A circuit breaker's closing springs are charged through a ratchet, by a motor-driven rocker and by a hand lever, and each of these carries its driving pawl on one of these parts, 78 mm from the ratchet's axis. The pawl is 11 mm thick, of which only the 6.5 mm farthest from its carrier meet the ratchet's teeth, and rocks on a 12 mm bore; beside it, 0.5 mm away, the carrier offers a 12 mm bore through 12 mm of steel, open beyond, while on the pawl's other side only 4 mm separate the two pawls, whose pivots can swing into line, so both parts must share that gap without touching. At the peak of a charge the shaft needs 130 N·m and the pawl's thrust passes 57 mm from its axis, which puts 130 / 0.057 = 2.3 kN on the part, in a charge of 38 loaded strokes; it works indoors, the pawl must be replaceable, and 300 are needed a year.

The 4 mm between the pawls decides the head. Two heads pass each other there, so each is only 1.5 mm thick, which leaves 1 mm between them. At 16 mm across, the head still overlaps the 12 mm bore by 2 mm all round.

The pawl hangs beside its carrier, so the pin works as a short cantilever. The thrust comes in at the middle of the 6.5 mm that meet the teeth, 8.25 mm from the carrier's face, and from there to just inside the carrier is about 9.25 mm: 2.3 kN x 9.25 mm = 21 N·m, or some 127 MPa in the 11.94 mm shank. A load of up to this returns at every loaded stroke while the pawl rocks on the same surface, so I chose heat-treated 42CrMo4 over a soft free-cutting steel.

A circlip holds the pin behind the carrier, where the shank carries no bending, and lets the pawl be changed once the carrier is off its shaft. Its groove starts 23.65 mm from the head, 0.15 mm more than pawl, gap and carrier together, so the pawl isn't clamped.

The pin is turned from bar, with the head faced in a second holding, and blackened.

The part in build123d (millimetres):

```python
"""Pawl pin."""

import math
from build123d import *

def polar(centre, radius, angle):
    return (centre[0] + radius * math.cos(math.radians(angle)), centre[1] + radius * math.sin(math.radians(angle)))


def bearing(a, b):
    return math.degrees(math.atan2(b[1] - a[1], b[0] - a[0]))


def knee(a, from_a, b, from_b, side):
    """Where two links from a and b meet; side 1 is to the left of the line from a to b."""
    span = math.dist(a, b)
    return polar(a, from_a, bearing(a, b) + side * math.degrees(math.acos((from_a**2 + span**2 - from_b**2) / (2 * from_a * span))))


def grid(us, vs):
    return [(u, v) for u in us for v in vs]


SIDES = (-1, 1)
POLE_PITCH = 254
POLES = (-POLE_PITCH, 0, POLE_PITCH)
PLAY = 0.5  # between neighbours on a shaft or pin
RUNNING = 0.06
CIRCLIP = {8: (0.8, 7.6, 3.2, 1.5), 12: (1, 11.5, 3.3, 1.8), 16: (1, 15.2, 3.7, 2.2), 20: (1.2, 19, 4, 2.6), 25: (1.2, 23.9, 4.4, 3)}  # DIN 471: thick, groove, lug, back
PIN_END = 3  # a pin beyond the face of its circlip
RAIL_X = 323
RAIL_W = 50
WHEEL_D = 80
WHEEL_YS = (110, 1230)
AXLE_D = 16
TAIL_PIN, TAIL_PIN_D, TAIL_WASHERS, TAIL_WASHER_T = (1331, 55), 20, 8, 3
SUPPORT_OUT = 52
CRANK_PIVOT = (530, 384)
PLATE_T = 6
PLATE_X = 160
PIN_D = 12
CAM_AXIS = (95, 418)
POLE_AXIS = (152, 235)
LATCH_AXIS = (66, 275)
ROCKER_AXIS = (200, 885)
INTERLOCK_AXIS = (150, 805)
LEVER_R = 55
LEVER_T = 15
MAIN_ANGLE = 160
ROD_ANGLE = 70
FLAG_ANGLE = 138
LINKAGE_X, LINK_T, MAIN_LINK, BANANA_LINK, ROLLER_R = -56, 5, 124, 107, 14
LINKAGE_W = LEVER_T + 4 * (LINK_T + PLAY)
CAM_R = 72
LATCH_ARM = 65
TEETH = 76
DRIVE_X = (54, 80)
TOOTH = 360 / TEETH
PAWL_R = 78
PAWL_T = 11
PAWL_PIN_D = 12
PAWL_WALL = 12
HOLDING_PAWL_X = 59
DRIVE_PAWL_ANGLE = 98
PAWL_LEAD = 1.3
HOLDING_PAWL_ANGLE = DRIVE_PAWL_ANGLE - 28 * TOOTH - PAWL_LEAD
HAND_STROKE = 8
HAND_PAWL_ANGLE = DRIVE_PAWL_ANGLE - HAND_STROKE
ROCKER_R = 100
ROCKER_ANGLE = 169.5
PLUNGER_LEVER_X = 282
FLAT_LINK_T = 6
INTERLOCK_ARM = 82
INTERLOCK_TRAVEL = 17.5
TRIP_LINK_X = (-12, -6)
FLAG_T = 2
FLAG_OUT = 13.5
FLAG_LEVER_X = -PLATE_X - PLATE_T - FLAG_OUT - FLAG_T - PLAY - LEVER_T


def main_pin(turn):
    return polar(POLE_AXIS, LEVER_R, MAIN_ANGLE + turn)


def falling_roller(turn, lift=0.0):
    return knee(CAM_AXIS, CAM_R + ROLLER_R + lift, main_pin(turn), MAIN_LINK, 1)


def latch_pin(roller):
    return knee(LATCH_AXIS, LATCH_ARM, roller, BANANA_LINK, 1)


MAIN_PIN, ROLLER = main_pin(0), falling_roller(0)
LATCH_PIN = latch_pin(ROLLER)
ROD_PIN = polar(POLE_AXIS, LEVER_R, ROD_ANGLE)
ROCKER_PIN, PLUNGER_PIN = polar(ROCKER_AXIS, ROCKER_R, ROCKER_ANGLE), polar(ROCKER_AXIS, -ROCKER_R, ROCKER_ANGLE)
INTERLOCK_SWING = math.degrees(math.asin(INTERLOCK_TRAVEL / INTERLOCK_ARM))
INTERLOCK_ANGLE = 180 + INTERLOCK_SWING / 2
TRIP_LINK_PIN = polar(INTERLOCK_AXIS, ROCKER_R, INTERLOCK_ANGLE)
FLAG_PIN = polar(POLE_AXIS, LEVER_R, FLAG_ANGLE)
PAWLS = ((DRIVE_X[0], HAND_PAWL_ANGLE), (DRIVE_X[1] - PAWL_T, DRIVE_PAWL_ANGLE), (HOLDING_PAWL_X, HOLDING_PAWL_ANGLE))  # hand, motor, holding
ROCKER_ARMS = [(FLAT_LINK_T / 2 + PLAY, ROCKER_AXIS, ROCKER_ANGLE - 180), (PLUNGER_LEVER_X, ROCKER_AXIS, ROCKER_ANGLE), (TRIP_LINK_X[1] + PLAY, INTERLOCK_AXIS, INTERLOCK_ANGLE)]
CUT = Mode.SUBTRACT


def outline(corners):
    """A polygon; a third number on a corner is its radius."""
    points = [c[:2] for c in corners]
    if sum(a[0] * b[1] - a[1] * b[0] for a, b in zip(points, points[1:] + points[:1])) < 0:
        points.reverse()
    with BuildSketch() as shape:
        Polygon(*points, align=None)
        for radius in sorted({c[2] for c in corners if len(c) > 2 and c[2]}):
            spots = [c[:2] for c in corners if len(c) > 2 and c[2] == radius]
            fillet([v for v in shape.vertices() if any(math.dist((v.X, v.Y), s) < 1e-4 for s in spots)], radius)
    return shape.sketch


def rect(u, v, radius=0):
    return [(u[0], v[0], radius), (u[1], v[0], radius), (u[1], v[1], radius), (u[0], v[1], radius)]


def turned(profile, mode=Mode.ADD):
    """Revolves a half section (radius, z) about z."""
    revolve(Plane.XZ * outline(profile), Axis.Z, mode=mode)


def bar(d, z0, z1, edge=0.5):
    """A round bar along z with both ends chamfered."""
    turned([(0, z0), (d / 2 - edge, z0), (d / 2, z0 + edge), (d / 2, z1 - edge), (d / 2 - edge, z1), (0, z1)])


def ring(bore, d, z0, z1, mode=Mode.ADD):
    turned(rect((bore / 2, d / 2), (z0, z1)), mode)


def clip_groove(d, z, way=1):
    """The DIN 471 groove for a circlip that stands on z."""
    thick, floor = CIRCLIP[d][:2]
    ring(floor, d + 2, z - 0.05 * way, z + (thick + 0.05) * way, CUT)


RIGHT = (1, 0, 0)
LEFT = (-1, 0, 0)
BACK = (0, 1, 0)
UP = (0, 0, 1)


def on(x, y, z, way=UP):
    """A place whose own z points the given way."""
    return Plane((x, y, z), BACK if way[0] else RIGHT, way).location


def out(side):
    return (side, 0, 0)


def each_pole(*places):
    return [Pos(x, 0, 0) * place for x in POLES for place in places]


PINS = {
    "Axle": (AXLE_D, RAIL_W + PLAY, 22, 4, [on(s * (RAIL_X + RAIL_W / 2), y, WHEEL_D / 2, out(s)) for s in SIDES for y in WHEEL_YS]),
    "Tail pin": (TAIL_PIN_D, RAIL_W + TAIL_WASHERS * TAIL_WASHER_T + 0.2, 35, 8, [on(s * (RAIL_X - RAIL_W / 2 - TAIL_WASHERS * TAIL_WASHER_T), *TAIL_PIN, out(-s)) for s in SIDES]),
    "Link pin": (PIN_D, LINKAGE_W + 0.2, 18, 3, [on(x - LINKAGE_W / 2, *p, LEFT) for x, p in [*grid(POLES, [ROD_PIN]), *grid([LINKAGE_X], [MAIN_PIN, LATCH_PIN])]]),
    "Roller pin": (PIN_D, LINKAGE_W + 0.2, 18, 3, [on(LINKAGE_X - LINKAGE_W / 2, *ROLLER, LEFT)]),
    "Pivot pin": (PIN_D, 2 * SUPPORT_OUT + PLAY, 18, 3, each_pole(on(-SUPPORT_OUT, *CRANK_PIVOT, LEFT))),
    "Arm pin": (PIN_D, LEVER_T + PLAY + FLAT_LINK_T + 0.3, 18, 3, [on(PLUNGER_LEVER_X, *MAIN_PIN, LEFT), on(PLUNGER_LEVER_X, *ROCKER_PIN, LEFT),
                on(ROCKER_ARMS[0][0] + LEVER_T, *PLUNGER_PIN, RIGHT), on(ROCKER_ARMS[2][0] + LEVER_T, *TRIP_LINK_PIN, RIGHT)]),
    "Flag pin": (PIN_D, LEVER_T + FLAG_T + 2 * PLAY, 18, 3, [on(FLAG_LEVER_X, *FLAG_PIN, LEFT)]),
    "Pawl pin": (PAWL_PIN_D, PAWL_T + PLAY + PAWL_WALL + 0.2, 16, 1.5, [on(x + (s > 0) * PAWL_T, *polar(CAM_AXIS, PAWL_R, a), out(s)) for (x, a), s in zip(PAWLS, (1, -1))]),
}
name = "Pawl pin"

d, grip, head_d, head_h, _ = PINS[name]
with BuildPart() as piece:
    bar(d - RUNNING, -grip - PIN_END, 1)
    bar(head_d, 0, head_h, 0.4)
    clip_groove(d, -grip, -1)

result = piece.part
```
